The rotor of a servo motor is a laminated core with magnets glued round it. A ring closes each end; 40,000 are needed a year.

It must:
- stop the magnets from creeping along the core; they lie between 70 and 77 mm diameter;
- carry the end of a glass band, wound over the magnets at 77 mm;
- leave the magnets' flux alone;
- offer metal that can be drilled away to balance the rotor;
- stay tight, without a key, on a steel shaft seat 32.04 mm across, up to 120 °C;
- take no more than 4 mm of the shaft's length.

Speed is at most 3000 rpm.

Ordinary steel across the magnets' ends would short-circuit their flux, so the ring is austenitic stainless, 304. It is flat, hence stamped from 3 mm sheet. A stamped edge is too rough for a press fit, so the bore is finished by turning.

The outside is 77 mm, level with the magnets. It covers their ends fully and gives the band an even bed.

The bore is 32 mm, which makes the fit 0.04 mm tight. Stainless grows more than the shaft: over 100 K the fit loses 32 × 5.5 × 10⁻⁶ × 100 = 0.02 mm, and half of it is left. A 0.3 mm chamfer leads the ring onto its seat.

Twelve holes of 5 mm stand evenly on a 60 mm circle, so they cause no imbalance. About 10.5 mm of solid metal stays between neighbours for drilling. One more hole of that size removes 0.47 g at 30 mm, a correction of 14 g mm.

The part in OpenSCAD (millimetres):

```openscad
// Balance ring.

$fn = 96;

CORE_D = 70;
CORE_BORE = 32;
MAGNET_T = 3.5;
RING_D = CORE_D + 2 * MAGNET_T;
RING_T = 3;
RING_CIRCLE = 60;
RING_HOLE = 5;
RING_HOLES = 12;
RING_BORE = CORE_BORE;  // tight on a hot shaft, and within the yield of stainless steel
RING_CHAMFER = 0.3;
eps = 0.01;

// Half the section of the ring, through corners [radius, z].
module ring_section() {
    polygon([
        [RING_BORE / 2, 0],
        [RING_D / 2, 0],
        [RING_D / 2, RING_T],
        [RING_BORE / 2 + RING_CHAMFER, RING_T],
        [RING_BORE / 2, RING_T - RING_CHAMFER]
    ]);
}

module balance_holes() {
    for (k = [0 : RING_HOLES - 1])
        rotate([0, 0, 360 / RING_HOLES * k])
            translate([RING_CIRCLE / 2, 0, -eps])
                cylinder(d = RING_HOLE, h = RING_T + 2 * eps);
}

difference() {
    rotate_extrude() ring_section();
    balance_holes();
}
```
